This crank turns an encoder shaft as a therapy arm moves over a table, and also carries the rubber ring that ends the arm's swing. Measured from the shaft's axis, with x along the crank: the shaft is 7.96 mm in diameter, stands 6.35 mm above its collar, and has a flat facing −x at mid-height. A pivot is clamped by an M5 screw at x = 180 mm. A 3 mm setting pin passes at x = 30 mm. A second crank, 25.4 mm wide, turns on the same axis just below. When it stands 102° clockwise of this one, seen from above, its side must meet the rubber ring, which is 20 mm across and hangs from an M5 screw. The ring then pushes with about 240 N, some 72 mm from the axis. Indoor use; 20 a year.

Two arms at a fixed angle suggest one flat piece, cut from 6.35 mm plate of 6061-T6 and anodised. The plate fills the height of the shaft's end.

The ring's screw sits 75 mm from the axis. To touch a 25.4 mm crank with a 20 mm ring, its centre must lie 22.7 mm off that crank's middle line. That adds asin(22.7/75) = 17.6° to the 102°, so the short arm points to −119.6°.

The stop load bends the crank with 240 × 72 = 17 N m. Across the 8 mm shaft hole, a width of 25.4 mm leaves 661 mm³ of section modulus, so 26 MPa. An 8 mm fillet eases the inner corner between the arms.

The shaft hole is reamed, and an M3 set screw comes in from behind onto the flat. Both M5 holes are tapped through the full plate.

CAD program (FreeCAD, mm):

```python
"""Upper crank."""

import math
import FreeCAD as App
import Part
from FreeCAD import Vector

RIGHT_RANGE = (0, 66)
LEFT_PARKED = 102
BAR_W, BAR_T, BAR_ROUND = 25.4, 6.35, 4
LINK = 180
CRANK_OPENING, BUFFER_AT, BUFFER, CRANK_FILLET = LEFT_PARKED - RIGHT_RANGE[0], 75, (20, 7.4, 8), 8
BUFFER_ANGLE = -CRANK_OPENING - math.degrees(math.asin((BAR_W + BUFFER[0]) / 2 / BUFFER_AT))
SHAFT_D = 8
SET_SCREW_D = 3
HOME_R = 30
HOME_D = 3


def polar(r, angle):
    return Vector(r * math.cos(math.radians(angle)), r * math.sin(math.radians(angle)), 0)


HALF = BAR_W / 2
HOLES = [(0, SHAFT_D, "ream"), (HOME_R, HOME_D, "drill"), (LINK, 5, "tap")]
SET_SCREW_AT = Vector(0, 0, BAR_T / 2)
BUFFER_HOLE = polar(BUFFER_AT, BUFFER_ANGLE)


def upright_edges(shape):
    return [e for e in shape.Edges if e.BoundBox.ZLength > BAR_T / 2]


def flat_bar(start, end, width):
    bar = Part.makeBox(end - start, width, BAR_T, Vector(start, -width / 2, 0))
    return bar.makeFillet(BAR_ROUND, upright_edges(bar))


crank = flat_bar(-HALF, LINK + HALF, BAR_W)

# the arm that carries the buffer
arm = flat_bar(0, BUFFER_AT + HALF, BAR_W - 0.2)
arm.rotate(Vector(0, 0, 0), Vector(0, 0, 1), BUFFER_ANGLE)
crank = crank.fuse(arm).removeSplitter()

inside = polar(BAR_W, BUFFER_ANGLE / 2) + Vector(0, 0, BAR_T / 2)
corner = min(upright_edges(crank), key=lambda e: e.CenterOfMass.distanceToPoint(inside))
crank = crank.makeFillet(CRANK_FILLET, [corner])

cutters = [Part.makeCylinder(d / 2, BAR_T, Vector(x, 0, 0)) for x, d, _ in HOLES]
cutters.append(Part.makeCylinder(SET_SCREW_D / 2, BAR_W, SET_SCREW_AT, Vector(-1, 0, 0)))
cutters.append(Part.makeCylinder(5 / 2, BAR_T, BUFFER_HOLE))
for cutter in cutters:
    crank = crank.cut(cutter)

result = crank
Part.show(result)
```
